- Holds the magnetic ring that shows a motor shaft's angle, and clamps the shaft's rear bearing. It turns at 3,000 rpm.
- Datum: the upper face of a shim, 30 x 33.5 x 0.5 mm, that lies on the bearing's inner ring; upward plus.
- Shaft: 30 mm diameter, end at +2 mm, four M2 threads on a 25 mm circle. Each screw pulls about 750 N, and all of it must reach the bearing. Shims vary in steps of 0.1 mm.
- Magnetic ring: 29.5 x 44 x 1 mm, back at +5.1 mm, tracks upward.
- Fixed plate round the foot: bore 35 mm, +1.5 to +2.5 mm.
- Fixed sensor board: underside at +7.5 mm.
- A 15 mm tube passes through the middle; a 19 mm hub on it begins at +4.5 mm.
- Needed: 1,500 a year.

The carrier must run true and add little inertia, so it is aluminium 6061, turned from both sides and drilled.

Its foot is 33.5 mm outside, which clears the fixed plate by 0.75 mm. A 30 mm socket centres it on the shaft. The socket is 2.5 mm deep but the shaft stands only 2 mm into it. The 0.5 mm left over means that the screws press on the bearing, whichever shim is chosen.

The floor under the screw heads is 1.8 mm thick. Four screws pull 3,000 N at a lever of 2.5 mm to the socket's wall: 6 x 3,000 x 2.5 / (π x 30 x 1.8²) = about 150 MPa, within what 6061-T6 bears. The heads end at +6.3 mm, below the board.

Above the plate the carrier widens to 46 mm. The ring is bonded in a seat 0.9 mm deep, so its tracks stand 0.1 mm proud of the rim.

The part in FreeCAD (millimetres):

```python
"""Motor ring carrier."""

import math
import FreeCAD as App
import Part
from FreeCAD import Vector

FLANGE_H = 7
SPLINE_H = 4
NECK_H = 7
RING_H = 7.5  # each half of the output bearing's outer ring
BRIM_H = 3
MOTOR_H = 21.5
BRAKE_H = 24.5
SEAM = 0.2
SPLINE_Z = FLANGE_H
NECK_Z = SPLINE_Z + SPLINE_H
RING_Z = NECK_Z + NECK_H
SPLIT_Z = RING_Z + RING_H
BRIM_Z = SPLIT_Z + RING_H
MOTOR_Z = BRIM_Z + BRIM_H
BRAKE_Z = MOTOR_Z + MOTOR_H
COVER_Z = BRAKE_Z + BRAKE_H
EDGE = 0.3  # broken edges and lead-ins
GLUE_PLAY = 0.05
CLEARANCE = {2: 2.4, 2.5: 2.9, 3: 3.4}
REAR_BEARING = (30, 42, 7, 3, 22)
WAVE_WASHER = (35, 41.6, 0.5, 2)  # bore, outside, sheet, working height; 4 high when free
DECK_H = 1.5
DECK_Z = COVER_Z + DECK_H
REAR_BEARING_Z = DECK_Z - WAVE_WASHER[3] - REAR_BEARING[2]
SHIELD_T = 1
SHAFT_TOP = 84
SPACER_D = 33.5
MOTOR_RING = (29.5, 44)
RING_T = 1
ENCODER_GAP = 1.4  # from the ring to the board: the chip's height and 0.5 of air
SHIM_T = 0.5
CARRIER_CIRCLE, CARRIER_SCREWS = 25, [45 + 90 * k for k in range(4)]  # at 0.3 N m: they clamp the rear bearing through the carrier's floor
CARRIER_D, CARRIER_FLOOR, CARRIER_BORE, CARRIER_DISH = 46, 1.8, 19.5, 3.3
LOWER_STANDOFF = 5
ENCODER_BOARD_Z = DECK_Z + SHIELD_T + LOWER_STANDOFF
MOTOR_RING_Z = ENCODER_BOARD_Z - ENCODER_GAP - RING_T  # the ring's back
MOTOR_CARRIER_Z = REAR_BEARING_Z + REAR_BEARING[2] + SHIM_T


def polar(diameter, angles):
    """Points (x, y) on a circle."""
    return [(diameter / 2 * math.cos(math.radians(a)), diameter / 2 * math.sin(math.radians(a))) for a in angles]


def half_section(corners):
    """The face of a turned piece. A corner is (diameter, height), with a chamfer as its third size."""
    points = [Vector(d / 2, 0, z) for d, z, *_ in corners]
    outline = []
    for i, corner in enumerate(corners):
        point = points[i]
        if len(corner) == 3:
            for neighbour in (points[i - 1], points[(i + 1) % len(points)]):
                outline.append(point + (neighbour - point).normalize() * corner[2])
        else:
            outline.append(point)
    return Part.Face(Part.makePolygon(outline + [outline[0]]))


CARRIER_SOCKET = SHAFT_TOP + SHIM_T - MOTOR_CARRIER_Z  # its floor clears the shaft's end on the thinnest shim
CARRIER_SEAT = MOTOR_RING_Z - MOTOR_CARRIER_Z
CARRIER_H = CARRIER_SEAT + 0.9 * RING_T
MOTOR_CARRIER_OUTSIDE = [(SPACER_D, 0, EDGE), (SPACER_D, CARRIER_DISH), (CARRIER_D, CARRIER_DISH, SEAM), (CARRIER_D, CARRIER_H, SEAM)]
MOTOR_CARRIER_INSIDE = [
    (MOTOR_RING[1] + GLUE_PLAY, CARRIER_H, SEAM), (MOTOR_RING[1] + GLUE_PLAY, CARRIER_SEAT), (MOTOR_RING[0], CARRIER_SEAT),
    (MOTOR_RING[0], CARRIER_SOCKET + CARRIER_FLOOR), (CARRIER_BORE, CARRIER_SOCKET + CARRIER_FLOOR),
    (CARRIER_BORE, CARRIER_SOCKET), (REAR_BEARING[0], CARRIER_SOCKET), (REAR_BEARING[0], 0, EDGE)]

carrier = half_section(MOTOR_CARRIER_OUTSIDE + MOTOR_CARRIER_INSIDE).revolve(Vector(0, 0, 0), Vector(0, 0, 1), 360)
for x, y in polar(CARRIER_CIRCLE, CARRIER_SCREWS):
    carrier = carrier.cut(Part.makeCylinder(CLEARANCE[2] / 2, CARRIER_H, Vector(x, y, 0)))

result = carrier
Part.show(result)
```
